- Carries the tilting head of a robot, and its tilt motor, on a turning platform. 600 a year.
- Datum: pan axis, z = 0 on the platform, front toward −y.
- Platform: 23.95 spigot, four M4 screws on radius 18 at 45 degrees, 4 mm dowel at y +18.
- Tilt axis: along x at z 39, in two flanged bearings 10 × 19 × 5. The shaft's head lies at x −34 and the gear's boss starts at x +34.4; the gear itself, 50 across, starts at x +36.
- Two levers swing inside, 8 thick, at x ±18.
- Motor: 32 across, 78 long plus brake, axis 34 behind the tilt axis. Pilot 16, four M3 on radius 13, shaft toward +x.
- Two stop posts, M6, inside, 24 from the tilt axis, 45 degrees below the front.
- All of it under a dome of inner radius 77 about the tilt axis.
- Loads: 6.8 N m into the stops, 25 N on the head.

Two cheeks on a common base are a channel, so I saw 82 mm lengths from aluminium channel, mill the cheeks to width and drill the lengths in a jig. Nothing is bent or welded, and both bearing seats are reamed in line in one pass.

The finished channel is 66 mm wide with 6 mm walls. That is no stock size, and the shaft's head and the gear's boss leave the bearings only 0.4 mm of play, less than the width of an extruded channel can vary. So it is extruded to order, 68 mm wide with 7 mm cheeks on the 6 mm base, and the outsides of the cheeks are milled to 66 ±0.2 mm. The bearing flanges then lie outside, 1 mm thick, just under the shaft's head and the gear's boss, and the levers keep 5 mm inside.

The motor is too long to fit between the cheeks. It bolts to the inside of the right one and passes through a 33 mm hole in the left. That hole sets the outline: the cheeks end 3.5 mm beyond it, at z 59 and y 54, well inside the dome.

The stop screws are countersunk, because the gear turns only 3 mm outside the right cheek and a raised M6 head would touch it. At the stops 6.8 N m becomes 6.8 / 0.024 = 283 N, taken straight into the cheeks.

The part in CadQuery (millimetres):

```python
"""Yoke."""

import math
import cadquery as cq

TILT_Z = 1045
MODULE = 1
PINION_TEETH = 20
TILT_TEETH = 48
MOTOR_D = 32
MOTOR_PILOT = 16
MOTOR_HOLES = 13
PAN_SPIGOT = 24
PAN_BOLT_R = 18
TABLE_Z = 1000
TABLE_T = 6
YOKE_W, YOKE_T, YOKE_Y, YOKE_TOP = 66, 6, (-28, 54), 1065
TILT_BEARING = (10, 19, 5)
TILT_STOP = (24, -45)
DOWEL_D = 4
DOWEL_SLIP = DOWEL_D + 0.1
TILT_SEAT = TILT_BEARING[1] - 0.01
TILT_CENTRES = MODULE * (PINION_TEETH + TILT_TEETH) / 2
CLEAR = {2: 2.4, 3: 3.4, 4: 4.5, 5: 5.5, 6: 6.6, 10: 10.5}  # clearance holes to ISO 273


def polar(radius, degrees, centre=(0, 0)):
    return (centre[0] + radius * math.cos(math.radians(degrees)), centre[1] + radius * math.sin(math.radians(degrees)))


def ring(radius, count, start=0, centre=(0, 0)):
    return [polar(radius, start + 360 * k / count, centre) for k in range(count)]


PAN_BOLTS = ring(PAN_BOLT_R, 4, 45)
PAN_DOWEL = (0, PAN_BOLT_R)
MOTOR_SCREWS = ring(MOTOR_HOLES, 4, 45)
YOKE_Z = TABLE_Z + TABLE_T


def on_cheek(side, y, z):
    """A place on the outside of one cheek of the yoke, measured from the tilt axis."""
    origin = (side * YOKE_W / 2, y, TILT_Z - YOKE_Z + z)
    return cq.Workplane(cq.Plane(origin=origin, xDir=(0, side, 0), normal=(side, 0, 0)))


outer, inner, top = YOKE_W / 2, YOKE_W / 2 - YOKE_T, YOKE_TOP - YOKE_Z

result = (
    cq.Workplane("XZ", origin=(0, YOKE_Y[1], 0))
    .polyline([
        (-outer, 0), (outer, 0), (outer, top), (inner, top),
        (inner, YOKE_T), (-inner, YOKE_T), (-inner, top), (-outer, top),
    ])
    .close()
    .extrude(YOKE_Y[1] - YOKE_Y[0])
)

floor = cq.Workplane("XY", origin=(0, 0, YOKE_T))
result = result.copyWorkplane(floor).pushPoints([(0, 0)]).hole(PAN_SPIGOT)
result = result.copyWorkplane(floor).pushPoints(PAN_BOLTS).hole(CLEAR[4])
result = result.copyWorkplane(floor).pushPoints([PAN_DOWEL]).hole(DOWEL_SLIP)

result = result.copyWorkplane(on_cheek(1, 0, 0)).pushPoints([(0, 0)]).hole(TILT_SEAT)

motor = on_cheek(1, TILT_CENTRES, 0)
result = result.copyWorkplane(motor).pushPoints([(0, 0)]).hole(MOTOR_PILOT, YOKE_T + 1)
result = result.copyWorkplane(motor).pushPoints(MOTOR_SCREWS).hole(CLEAR[3], YOKE_T + 1)
result = (
    result.copyWorkplane(on_cheek(-1, TILT_CENTRES, 0))
    .pushPoints([(0, 0)])
    .hole(MOTOR_D + 1, YOKE_T + 1)
)

for side in (-1, 1):
    result = (
        result.copyWorkplane(on_cheek(side, *polar(TILT_STOP[0], 180 - TILT_STOP[1])))
        .pushPoints([(0, 0)])
        .cskHole(CLEAR[6], 2 * 6.75, 90, depth=YOKE_T + 1)
    )
```
